A toy's upright drive shaft turns at 270 rpm and must work its wings at a third of that speed. Design the small gear on the shaft; we need 200,000 a year.

Heights are from the step where the shaft begins to narrow from 2 to 1.6 mm, over a 45-degree cone 0.2 mm high. The gear sits on this step, pressed on from above, and inside the gear the narrow part is knurled to 1.72 mm over its crests. Above the gear it stays plain, to turn in a 1.7 mm bearing. A bearing face lies 3.5 mm above the step.

The gear drives a 30-tooth face gear of module 0.5 and 20 degrees, whose level axis crosses the shaft's at 9.2 mm. The face teeth stand between heights 0.75 and 2.0 mm. Their tips come to 2.2 mm from the shaft's axis and their roots lie at 3.2 mm.

It carries about 3 mN m at most, in silicone grease, and should run quietly without care for the toy's life.

A third of the speed from 30 teeth means 10 teeth of module 0.5. A standard gear so small is undercut and weak at the root, so the teeth are shifted outward by 0.3 of the module. The tips are then 6.25 mm across and the roots 4.15 mm. That leaves 0.08 mm to the face gear's roots and 0.12 mm under its tips.

Acetal moulds accurately at this size and, in the grease, runs quietly on acetal or steel; dry, it tends to squeak and wear on acetal. At 3 mN m the tooth force is 3 / 2.5 = 1.2 N.

The gear is 3.05 mm long. It covers the face teeth with 0.75 mm to spare below and 1.05 mm above, so its height needs no adjusting. It ends 0.45 mm short of the bearing, which is room for the gate mark on its top.

The 1.58 mm bore grips the knurl, with 1.28 mm of wall left under the tooth gaps. A lead-in at the lower end starts it straight on the shaft and then seats on the step's cone.

CAD program (build123d, mm):

```python
"""Wing pinion."""

from math import acos, cos, pi, radians, sin, tan
from build123d import *

PIN_D = 2  # the shaft below the step
BORE_KNURL = 1.98
MODULE, PRESSURE, BACKLASH, SHIFT, ADDENDUM = 0.5, radians(20), 0.1, 0.3, 0.95
PINION_TEETH = 10
WHEEL_TEETH = 30
WING_PINION_Z = 35.8
GEAR_TOP = 38.85
SHAFT_TOP_D = 1.6


def polygon(points, plane=Plane.XY):
    with BuildSketch(plane) as outline:
        with BuildLine():
            Polyline(*points, close=True)
        make_face()
    return outline.sketch


def turned(points, mode=Mode.ADD):
    """Revolves a section of (radius, z) points about Z."""
    revolve(polygon(points, Plane.XZ), Axis.Z, mode=mode)


def involute(angle):
    return tan(angle) - angle


def tooth_angle(teeth, shift, radius):
    """Half the angle that a tooth spans at that radius."""
    base = MODULE * teeth / 2 * cos(PRESSURE)
    return (pi / 2 + 2 * shift * tan(PRESSURE) - BACKLASH / MODULE / 2) / teeth + involute(PRESSURE) - involute(acos(min(base / radius, 1)))


def spur(teeth, low, high):
    """Spur teeth between two levels. Pinions are shifted out and have a gap on x; wheels are shifted in and have a tooth there."""
    shift = SHIFT if teeth < WHEEL_TEETH else -SHIFT
    pitch = MODULE * teeth / 2
    root, tip = pitch - MODULE * (1.15 - shift), pitch + MODULE * (ADDENDUM + shift)
    flank = [max(root + 0.02, pitch * cos(PRESSURE)), (max(root, pitch * cos(PRESSURE)) + 2 * tip) / 3 - 0.15, tip]
    at = lambda radius, angle: (radius * cos(angle), radius * sin(angle))
    with BuildSketch(Plane.XY.offset(low)) as outline:
        with BuildLine():
            for k in range(teeth):
                middle = 2 * pi * (k + (shift > 0) / 2) / teeth
                up, down = ([at(r, middle + side * tooth_angle(teeth, shift, r)) for r in flank] for side in (-1, 1))
                foot = tooth_angle(teeth, shift, flank[0]) + 0.02 / pitch
                ThreePointArc(*up)
                Line(up[-1], down[-1])
                ThreePointArc(*down)
                following = middle + 2 * pi / teeth
                Polyline(down[0], at(root, middle + foot), at(root, following - foot), at(flank[0], following - tooth_angle(teeth, shift, flank[0])))
        make_face()
    extrude(outline.sketch, high - low, dir=(0, 0, 1))


def bore(d, low, high):
    """A hole on z with a lead-in at each end."""
    turned([(0, low), (d / 2 + 0.2, low), (d / 2, low + 0.2), (d / 2, high - 0.2), (d / 2 + 0.2, high), (0, high)], Mode.SUBTRACT)


teeth = PINION_TEETH
length = GEAR_TOP - WING_PINION_Z
hole = SHAFT_TOP_D + BORE_KNURL - PIN_D

with BuildPart() as gear:
    spur(teeth, 0, length)
    bore(hole, 0, length + 1)  # with a lead-in at the end that goes on first

result = gear.part
```
